The base frame of a wafer cleaner stands on levelling feet and rolls on casters when it is moved. Under each corner of the main unit one part holds a foot and a caster. Sizes are from that corner's outer faces.

- Two rails, each 50 mm wide, meet at the corner. Their undersides are 100 mm above the floor when the machine is levelled.
- Levelling foot: stud M16 at (26, 26). It reaches 30 mm up into the rail, which has a clearance hole of 18 mm there.
- Caster: stem M20 at (100, 100), with a top plate 78 mm across that bears on the part. It is 86 mm high and must hang clear of the floor while the feet carry.
- The wheel trails 26 mm from the stem, in any direction.
- Load on one caster: up to 5300 N on an uneven floor (estimate).
- A floor sheet begins 142 mm from the outer faces.
- Needed: 48 a year, for a clean room.

The caster stands inside the corner, where there is no rail above it, so this part is a bracket as well as a threaded plate. I cut it by laser from 12 mm 304 plate, tap it, and weld it under both rails.

Thickness is bounded from both sides. Between rail and floor there are 100 mm and the caster takes 86, so 14 mm would leave the wheel touching. With 12 it hangs 2 mm clear. For strength I take the worst case: one rail's edge holds everything, and the wheel trails away from it, 76 mm out. Then 5300 N x 76 mm / (90 x 12² / 6 mm³) = 186 MPa, just under the yield of 304 at about 205. A 10 mm plate would reach 268.

The plate is 131 mm square and runs from 9 to 140 mm from the outer faces. That backs the caster's whole top plate, which ends at 139, and stays clear of the floor sheet. The foot's thread lies directly under the rails, so its load goes straight up.

The model, in OpenSCAD:

```openscad
// Corner pad.

$fn = 96;

PAD_W = 140;
PAD_T = 12;
PAD_FROM = 9;
PAD_R = 5;
FOOT_AT = [26, 26];
CASTER_AT = [100, 100];
FOOT_STEM = 16;
CASTER_STEM = 20;
eps = 0.01;

module block(u, v, span, r) {
    translate([u[0], v[0], span[0]])
        linear_extrude(span[1] - span[0])
            translate([r, r])
                offset(r = r)
                    square([u[1] - u[0] - 2 * r, v[1] - v[0] - 2 * r]);
}

module hole(d, span, at) {
    translate([at[0], at[1], span[0] - eps])
        cylinder(d = d, h = span[1] - span[0] + 2 * eps);
}

module corner_pad() {
    difference() {
        block([PAD_FROM, PAD_W], [PAD_FROM, PAD_W], [0, PAD_T], r = PAD_R);
        hole(FOOT_STEM, [0, PAD_T], FOOT_AT);
        hole(CASTER_STEM, [0, PAD_T], CASTER_AT);
    }
}

corner_pad();
```
